The squeegee of a cleaning robot swings a few degrees about an upright M6 screw so that it can follow turns. We need the hard inner part of that pivot.

- Below: the squeegee's steel plate with a 6.6 mm hole. The screw and a lock nut clamp the new part to it.
- Around: an acetal bush, bore 10.2 mm, outside 14, with a flange 32 × 2 mm lying on that plate. It is pressed into a 3 mm saddle, and its top is level with the saddle's.
- The saddle must turn freely when the nut is tight, without rattling, and must not lift off the plate.
- Motion: 4 degrees each way, slow.
- Loads: 460 N sideways if the squeegee snags; 500 N upward from the lift.
- Water and detergent. 2,000 a year.

The screw has to be tight while the saddle stays loose, so a spacer must take the clamping force. It is a flanged sleeve, turned from 303 bar in one chucking, which keeps flange and barrel square.

The length under the flange matters most. Bush flange and saddle stack up to 2 + 3 = 5 mm; the barrel is 5.25 ± 0.05, which leaves 0.25 mm for turning. A gap of 0.15 mm would be too little: 3 mm sheet can be 0.1 mm over and the bush's flange 0.05, which uses up the whole gap, and the tight nut then clamps the saddle. The longer barrel keeps at least 0.05 mm free. With sheet and flange as far under, 0.45 mm is free; the saddle's weight takes that up when the squeegee is down, and the squeegee's when it is lifted. The outside is 10 mm in the 10.2 bore. The 6.6 bore clears the M6 screw and leaves a 1.7 mm wall.

The flange is 22 mm across and 2 thick. It reaches past the 14 mm bush onto the saddle's steel, so 500 N from the lift bears on 226 mm², about 2 MPa. Sideways, 460 N over roughly 10 × 5 mm of acetal is 9 MPa. A 0.4 mm chamfer leads the barrel in; tumbling and passivating finish it.

The model, in build123d:

```python
"""Swing sleeve, drawn upside down: z = 0 is the flange's face under the screw's head, and the barrel's end at the top stands on the squeegee's plate."""

from build123d import *

PLATE_T = 3
SWING_BUSH, SWING_SLEEVE = (10.2, 14, 32, 2), (6.6, 10, 22, 2)  # bore, outside, flange, its thickness


def turned(*profile):
    """A solid of revolution about z, from (radius, z)."""
    with BuildPart() as solid:
        with BuildSketch(Plane.XZ):
            Polygon(*profile, align=None)
        revolve(axis=Axis.Z)
    return solid.part


def collar(bore, outside, flange, thick, long):
    return turned((bore / 2, 0), (flange / 2, 0), (flange / 2, thick), (outside / 2, thick), (outside / 2, thick + long - 0.4), (outside / 2 - 0.4, thick + long), (bore / 2, thick + long))


SLEEVE_LONG = SWING_BUSH[3] + PLATE_T + 0.25  # within 0.05; the saddle's sheet and the bush's flange can be 0.15 over together

result = collar(*SWING_SLEEVE, SLEEVE_LONG)
```
